A brush motor on a robot vacuum drives a GT2 toothed belt, 4 mm wide with a 2 mm pitch, toward a 40-tooth pulley 25.85 mm away; this small pulley must give 2.5 to 1. Measured from the motor's face, a boss 10 mm across ends at 2 mm, the belt's middle runs at 8.7 mm, a flat cover lies at 11.1 mm, and the knurled 2.3 mm shaft ends at 10.7 mm. Speed is about 8,000 rpm, and a jammed brush asks 0.033 N m here. Yearly need: 300,000. Dust gets in, and the belt is put on last, from the cover's side.

The ratio gives 40 / 2.5 = 16 teeth, with a pitch radius of 5.1 mm. A jam pulls the belt with 0.033 / 0.0051 = 6.5 N. The belt wraps 146°, which is six teeth, so each takes about 1 N. Moulded acetal carries that easily and wears little against the belt.

The toothed part is 4.2 mm long, just over the belt's width. Only the motor's side has a flange, 12.4 mm across and 1 mm thick. On the other side the cover is 0.3 mm away and keeps the belt on. The belt can thus be slipped on from that side, and the mould parts at the flange without slides.

A hub 6 mm across runs on to 2.6 mm from the motor's face, clear of its boss by 0.6 mm. This gives the shaft 8.1 mm of grip. The bore is 2.27 mm, a light press fit, and the knurl carries the torque.

CAD program (CadQuery, mm):

```python
"""Motor pulley. The motor's face lies at z = 0 and the shaft points to -z, so the brief's distances from that face are negative here."""

import math
import cadquery as cq

TIGHT = 0.06
BELT_PITCH = 2
BELT_WIDE = 4
PULLEY_TEETH = (16, 40)
BELT_LEVEL = 8.7


def pulley_r(teeth):
    return teeth * BELT_PITCH / (2 * math.pi)


def pulley(teeth, start, end):
    """GT2 pulley: its lands lie 0.254 under the pitch line, its grooves are 0.76 deep."""
    r = pulley_r(teeth) - 0.254
    plane = cq.Workplane("XY", origin=(0, 0, start))

    # Groove walls are tangent to circles of radius 0.56 at r - 0.2 and 0.75 at r + 0.5
    s = (0.75 - 0.56) / 0.7
    c = math.sqrt(1 - s**2)
    x_in, y_in = r - 0.2 - 0.56 * s, 0.56 * c
    x_out, y_out = r + 0.5 - 0.75 * s, 0.75 * c
    groove = (
        plane.moveTo(x_out, y_out)
        .lineTo(x_in, y_in)
        .threePointArc((r - 0.76, 0), (x_in, -y_in))
        .lineTo(x_out, -y_out)
        .close()
        .extrude(end - start)
    )

    body = plane.circle(r).extrude(end - start)
    for k in range(teeth):
        body = body.cut(groove.rotate((0, 0, 0), (0, 0, 1), 360 * k / teeth))
    return body


low, high = -BELT_LEVEL - BELT_WIDE / 2 - 0.1, -BELT_LEVEL + BELT_WIDE / 2 + 0.1

flange = cq.Workplane("XY", origin=(0, 0, high)).circle(12.4 / 2).extrude(1)
hub = cq.Workplane("XY", origin=(0, 0, high + 1)).circle(6 / 2).extrude(-2.6 - (high + 1))
bore = cq.Workplane("XY", origin=(0, 0, low)).circle((2.3 - TIGHT / 2) / 2).extrude(-2.6 - low)

result = pulley(PULLEY_TEETH[0], low, high).union(flange).union(hub).cut(bore)
```
